A cam lifts a 28 mm roller, 70 mm from a shaft's axis, and this piece passes the resulting 160 N·m from the two crank plates beside the roller to the shaft. Taking the roller's middle plane as datum, the plates are 6 mm thick with inner faces at ±11.5, the shaft is 25 mm thick with an 8 mm cross hole at 0 that points along the roller's arm, and a bearing begins at +37.5. Between the plates the cam's nose passes 23.8 mm from the shaft's axis; 600 are needed a year, one per breaker.

The plates must stand square and exactly 23 mm apart, so I let the lathe set that distance. A middle part of 40 mm diameter ends in two shoulders, and the plates slip over the 36 mm ends and are welded against them. S355 suits the weld and the load.

At 40 mm the hub leaves 3.8 mm for the cam's nose. It also leaves a 7.5 mm wall round the reamed 25 mm bore. Through an 8 mm cross pin, 160 N·m puts 160 / (2 × 0.01625) = 4.9 kN on each wall, or 82 MPa over 7.5 × 8 mm.

The hub is 55 mm long. That leaves 10 mm outside each plate for its weld and gives a long seat on the shaft, yet it ends 10 mm before the bearing.

The part in CadQuery (millimetres):

```python
"""Crank hub. The two crank plates are welded against its shoulders.

z = 0 is the end away from the bearing; the roller's middle plane is at z = 27.5.
"""

from math import cos, radians, sin
import cadquery as cq


def polar(radius, angle, centre=(0, 0)):
    return centre[0] + radius * cos(radians(angle)), centre[1] + radius * sin(radians(angle))


SHAFT_D = 25
CROSS_PIN = 8
ROLLER_OPEN = -60
FORK_W, FORK_T, FORK_GAP, HUB_W, HUB_L, HUB_D = 41, 6, 23, 31, 55, 40

HUB_PIN = (HUB_W + HUB_L / 2, ROLLER_OPEN + 90)


def cross_hole(d, z, arm):
    """Square to the shaft and to an arm that points at this angle."""
    plane = cq.Plane(origin=(0, 0, z), xDir=(0, 0, 1), normal=(*polar(1, arm + 90), 0))
    return cq.Workplane(plane).circle(d / 2).extrude(HUB_D, both=True)


start = FORK_W + FORK_T - HUB_W
collar = cq.Workplane("XY", origin=(0, 0, start)).circle(HUB_D / 2).extrude(FORK_GAP)
hub = (
    cq.Workplane("XY")
    .circle((HUB_D - 4) / 2)
    .extrude(HUB_L)
    .faces("<Z or >Z")
    .edges()
    .chamfer(0.5)
    .union(collar)
    .faces(">Z")
    .workplane()
    .hole(SHAFT_D)
    .cut(cross_hole(CROSS_PIN, HUB_L / 2, HUB_PIN[1]))
)

result = hub
```
